Where a steel cover strip enters a moving carriage, something has to lift it off the magnets that hold it and lead it into a channel. The strip is 68 wide and 0.15 thick; taking the surface it lies on as zero height, it runs through the carriage at 5.5 and comes down outside at 15°, pressed by rollers whose axis is 20 mm from the carriage's end face. That face has two M3 threads at height 1, 20 mm each side of the middle, and below zero there is an open slot 53 wide. The strip slides over the piece at up to 0.6 m/s, dry and among dust; 300 a year.

A steel strip that slides dry asks for a soft, slippery partner, so this is acetal, milled from plate; its crest is cut with a ball mill.

The top is an arc of 40 mm radius. Bent over it, the strip sees 190,000 × 0.15 / (2 × 40) = 360 MPa, which hard spring strip bears elastically. The arc has already begun at the carriage's face, where the ramp stands 5.35 high, and it falls to 4.4 at the outer side. The strip still turns about 5° over the inner edge, and wear there is to be tested.

The block is only 6 mm thick, well short of the rollers. It is 50 wide, which leaves 1.5 mm to each side of the slot, and reaches down to -2. Without that depth the screw holes, at height 1 and 3.4 wide, would break out at the bottom. Two M3 button heads on the outer face stay under the falling strip.

The part in CadQuery (millimetres):

```python
"""Top ramp."""

from math import radians, sqrt, tan
import cadquery as cq

CLEAR = {3: 3.4, 4: 4.5, 5: 5.5, 6: 6.6}

STRIP_SLOPE = 15
STRIP_R = 40
CREST_X = 2
RAMP_L, RAMP_PLAY = 6, 0.02

lift = 5.5
ramp = (50, -2)  # width, z of its underside
ramp_screw = (20, 1)  # y, z

SLOPE = radians(STRIP_SLOPE)

(width, low), crest = ramp, lift - RAMP_PLAY
arc_x = CREST_X - STRIP_R * tan(SLOPE / 2)  # where the crest starts to bend down


def top(x):
    """The point of the ramp's rounded top at x."""
    return x, crest - STRIP_R + sqrt(STRIP_R**2 - (x - arc_x) ** 2)


y, z = ramp_screw

result = (
    cq.Workplane("XZ")
    .moveTo(0, low)
    .lineTo(RAMP_L, low)
    .lineTo(*top(RAMP_L))
    .threePointArc(top(RAMP_L / 2), top(0))
    .close()
    .extrude(width / 2, both=True)
    # ramp screws
    .faces(">X")
    .workplane(origin=(RAMP_L, 0, 0))
    .pushPoints([(-y, z), (y, z)])
    .hole(CLEAR[3])
)
```
